A castor's wheel spindle rocks 2 degrees each way, so that its wheels share the load on an uneven floor. It rocks on this pin, which lies in the castor's arm.

- The arm has a blind hole, 20 mm in diameter and 71 deep, open at its back face. All depths are from that face.
- A window for the spindle crosses the hole from 15.8 to 56.2 mm deep.
- The spindle has two wrapped bushes of 20 mm bore, from 16.8 to 31.8 and from 40.2 to 55.2.
- An M6 set screw in the arm meets the hole at right angles, 7 mm deep.
- Nothing may stand out of the back face.
- Load: up to 24 kN, square to the pin.
- It must come out for new bushes, after years in a dusty hall.

Yearly number: 120.

A pin in a blind hole can't be driven out from behind, so it needs a way to be pulled. I tap its outer end M8 for a puller, and make it 70 mm long, flush with the arm's back and 1 mm short of the hole's floor.

The set screw would raise a burr on a plain pin and jam it. So it goes into a groove, 6.4 mm wide and 18 in diameter, centred 7 mm from the end. Any burr stays below the running size, and the pin may sit at any angle.

The load puts 24,000 / (2 x 20 x 15) = 40 MPa on the bushes. With the reactions taken at the middles of the arm's two bores, the pin bends with about 193 N m, or 246 MPa. I turn it from 42CrMo4, harden it where the bushes run and grind it to 19.97 mm, so it slides in with 0.03 of play. A 1 mm chamfer leads it through both bushes.

The model, in build123d:

```python
"""Pendulum pin. z = 0 is the arm's back. A set screw in its groove locks it in the arm, and its end is tapped for a puller."""

import math
from build123d import *

PENDULUM_PIN = (20, 70)
PENDULUM_SCREW_IN = 7
PENDULUM_GROOVE = (18, 6.4)
PULLER = 8
PITCH = {3: 0.5, 4: 0.7, 5: 0.8, 6: 1, 8: 1.25, 10: 1.5, 12: 1.75, 16: 2, 20: 2.5}
UP = (Align.CENTER, Align.CENTER, Align.MIN)
CUT = Mode.SUBTRACT


def outline(*points, mode=Mode.ADD):
    """A polygon; a third number rounds that corner."""
    if sum(a[0] * b[1] - a[1] * b[0] for a, b in zip(points, points[1:] + points[:1])) < 0:
        points = points[::-1]
    face = Face(Wire.make_polygon([p[:2] for p in points]))
    for u, v, r in (p for p in points if len(p) == 3):
        face = face.fillet_2d(r, [face.vertices().sort_by_distance((u, v, 0))[0]])
    add(face, mode=mode)


def drill(d, depth, at, along, point=True):
    """A hole from a point along a direction; a blind one ends in the drill's cone."""
    with Locations(Plane(at, z_dir=along).location):
        Cylinder(d / 2, depth, align=UP, mode=CUT)
        if point:
            with Locations((0, 0, depth)):
                Cone(d / 2, 0, d / 2 / math.tan(math.radians(59)), align=UP, mode=CUT)


def tapped(m, depth, at, along):
    """A blind thread, with the tap drill's hole three pitches deeper."""
    drill(m, depth, at, along, point=False)
    drill(round(m - PITCH[m], 1), depth + 3 * PITCH[m], at, along)


def turned(*profile, mode=Mode.ADD):
    """Revolves (diameter, z) points about Z; a third number chamfers that corner."""
    points = []
    for k, (d, z, *chamfer_size) in enumerate(profile):
        here = Vector(d / 2, z)
        ends = [Vector(p[0] / 2, p[1]) for p in (profile[k - 1], profile[(k + 1) % len(profile)])]
        points += [here + (end - here).normalized() * chamfer_size[0] for end in ends] if chamfer_size else [here]
    with BuildSketch(Plane.XZ) as section:
        outline(*[(p.X, p.Y) for p in points])
    revolve(section.sketch, Axis.Z, mode=mode)


PENDULUM_FIT = PENDULUM_PIN[0] - 0.03

d, (floor, wide) = PENDULUM_FIT, PENDULUM_GROOVE
near, far = wide / 2 - PENDULUM_SCREW_IN, -wide / 2 - PENDULUM_SCREW_IN
with BuildPart() as pin:
    turned((0, -PENDULUM_PIN[1]), (d, -PENDULUM_PIN[1], 1), (d, far), (floor, far), (floor, near), (d, near), (d, 0, 0.5), (0, 0))
    tapped(PULLER, 8, (0, 0, 0), (0, 0, -1))

result = pin.part
```
